Filler cap for a pesticide tank, 500 a year. A gloved hand must open and close it quickly, and it must not leak when the liquid sloshes.

Heights are from the mouth of the filler neck, z = 0, on the neck's axis. The neck has an outside thread of 135 mm by 5 mm pitch, 17 mm long from the mouth. A flange round its foot starts at z = -29.

A soft foam ring seals on the mouth: 115 mm bore, 128.3 mm outside, 2.5 mm thick, squeezed to 1.7 mm. It should stay in the cap when the cap is off.

The cap also carries a rubber breather, held up clear of the sloshing liquid. Its stem snaps into a 14 mm hole in a wall 2.5 mm thick. It needs a flat top round that hole, 46 mm one way, 38 mm the other and 27 mm to each side.

The tank is vented, so there is no lasting pressure.

Polypropylene stands the chemicals and moulds well. A moulded inside thread would need an unscrewing core, which 500 caps a year do not repay. I mould the skirt plain and cut the thread on a lathe.

The thread stops 1 mm below the cap's top. The uncut rim above it holds the foam ring. At the skirt's moulded bore of 128.7 mm it would leave the 128.3 mm ring 0.4 mm of play, and the ring would drop out when the cap is off. So I mould the rim 126 mm across, 2.3 mm under the ring, which is pressed in and grips. With the cap closed, the rim ends 0.7 mm above the neck's mouth. Below the thread the mouth is plain, 135.5 mm, and finds the neck before the thread starts. The coarse pitch frees the cap in about three turns.

Sixteen ribs, out to 146 mm, give a glove its grip. The skirt ends about 2 mm above the neck's flange.

A hollow dome lifts the breather's wall 22 mm above the cap's underside, and its flat top is shaped to the breather. The weak point is the skirt, with only 2.2 to 2.4 mm left beside the thread.

CAD program (build123d, mm):

```python
"""Cap. Thread 135 x 5; ribs to grip, and a dome that holds the vent. z = 0 is the underside of the cap's top, 1.7 above the neck's mouth when closed."""

import math
from build123d import *

WALL, DRAFT = 2.5, 1.5  # mouldings
FILLER_D = 135
FILLER_THREAD = (5, 17)
CAP_D = 146
CAP_H = 31
CAP_RIBS = 16
CAP_DOME = 22
SEAL_SEAT = 1
SEAL_RIM = 126  # grips the foam ring, which is 128.3 outside
SKIRT_WALL = 2.2
CAP_DOME_PLAN = [(-50, -9, 4), (-4, -42, 6), (42, -16, 6), (42, 16, 6), (-4, 42, 6), (-50, 9, 4)]


def tan(degrees):
    return math.tan(math.radians(degrees))


def oblong(x0, x1, y0, y1, r=0):
    return [(x0, y0, r), (x1, y0, r), (x1, y1, r), (x0, y1, r)]


def outline(corners, plane=Plane.XY, z=0, inset=0):
    """A face through corners (x, y) or (x, y, radius), moved in by inset, z above the plane."""
    points = [Vector(c[0], c[1], z) for c in corners]
    turn = math.copysign(1, sum(a.cross(b).Z for a, b in zip(points, points[1:] + points[:1])))
    runs = []
    for k, p in enumerate(points):
        a, b = (p - points[k - 1]).normalized(), (points[(k + 1) % len(points)] - p).normalized()
        bend = math.atan2(a.cross(b).Z, a.dot(b))
        p = p + Vector(0, 0, turn).cross(a + b) * (inset / (1 + a.dot(b)))
        r = corners[k][2] if len(corners[k]) > 2 else 0
        r = r and max(r - inset * math.copysign(1, bend * turn), 0.3)
        reach = r * math.tan(abs(bend) / 2)
        runs.append((p - a * reach, p + (b - a).normalized() * (r / math.cos(bend / 2) - r), p + b * reach) if reach > 1e-6 else (p,))
    edges = []
    for run, after in zip(runs, runs[1:] + runs[:1]):
        edges += [Edge.make_three_point_arc(*run)] if len(run) == 3 else []
        edges += [Edge.make_line(run[-1], after[0])] if (run[-1] - after[0]).length > 1e-5 else []
    return plane * Face(Wire(edges))


def drafted(corners, z0, z1, draft=DRAFT, plane=Plane.XY, inset=0):
    """The outline at z0, narrowing toward z1."""
    return Solid.make_loft([outline(corners, plane, z, inset + abs(z - z0) * tan(draft)).outer_wire() for z in (z0, z1)], True)


def rod(a, b, d, end_d=None):
    """A cylinder or cone from a to b."""
    a, b = Vector(a), Vector(b)
    plane = Plane(a, z_dir=b - a)
    return Solid.make_cone(d / 2, end_d / 2, (b - a).length, plane) if end_d else Solid.make_cylinder(d / 2, (b - a).length, plane)


def post(x, y, z0, z1, d, draft=0):
    """Upright, d across at z0, narrowing toward z1."""
    return rod((x, y, z0), (x, y, z1), d, draft and d - 2 * abs(z1 - z0) * tan(draft))


def turned(profile):
    """Revolves (radius, z) about z."""
    return Solid.revolve(outline(profile, Plane.XZ), 360, Axis.Z)


VENT_D = 14


def skirt_bore(d, pitch):
    """As moulded, under the thread's core."""
    return d - 1.1 * pitch - 0.8


def skirt_room(d, pitch, length, depth, threaded):
    """As moulded, with a plain mouth that finds the neck, and the thread that is cut in it; the uncut top is tighter and grips the seal."""
    out = math.copysign(1, depth)
    return [post(0, 0, 0, out * SEAL_SEAT, SEAL_RIM, -0.7), post(0, 0, out * SEAL_SEAT, out * length, skirt_bore(d, pitch), -0.7), post(0, 0, out * length, depth, d + 0.5, -0.7)] + [post(0, 0, out * SEAL_SEAT, out * length, d)] * threaded


def cap_room(threaded):
    return skirt_room(FILLER_D, *FILLER_THREAD, WALL - CAP_H - 1, threaded) + [drafted(CAP_DOME_PLAN, -1, CAP_DOME, 6, inset=WALL - 0.4)]


threaded = True

skirt = FILLER_D / 2 + SKIRT_WALL
with BuildPart() as cap:
    add(turned([(0, WALL - CAP_H), (skirt + 0.3, WALL - CAP_H), (skirt, WALL, 2), (0, WALL)]))
    with PolarLocations(skirt, CAP_RIBS):
        add(drafted(oblong(-1, CAP_D / 2 - skirt, -1.3, 1.3), WALL - CAP_H, 0.5, 0.6))
    add(drafted(CAP_DOME_PLAN, 0, CAP_DOME + WALL, 6))
    add(cap_room(threaded) + [post(0, 0, 0, CAP_DOME + WALL, VENT_D)], mode=Mode.SUBTRACT)

result = cap.part
```
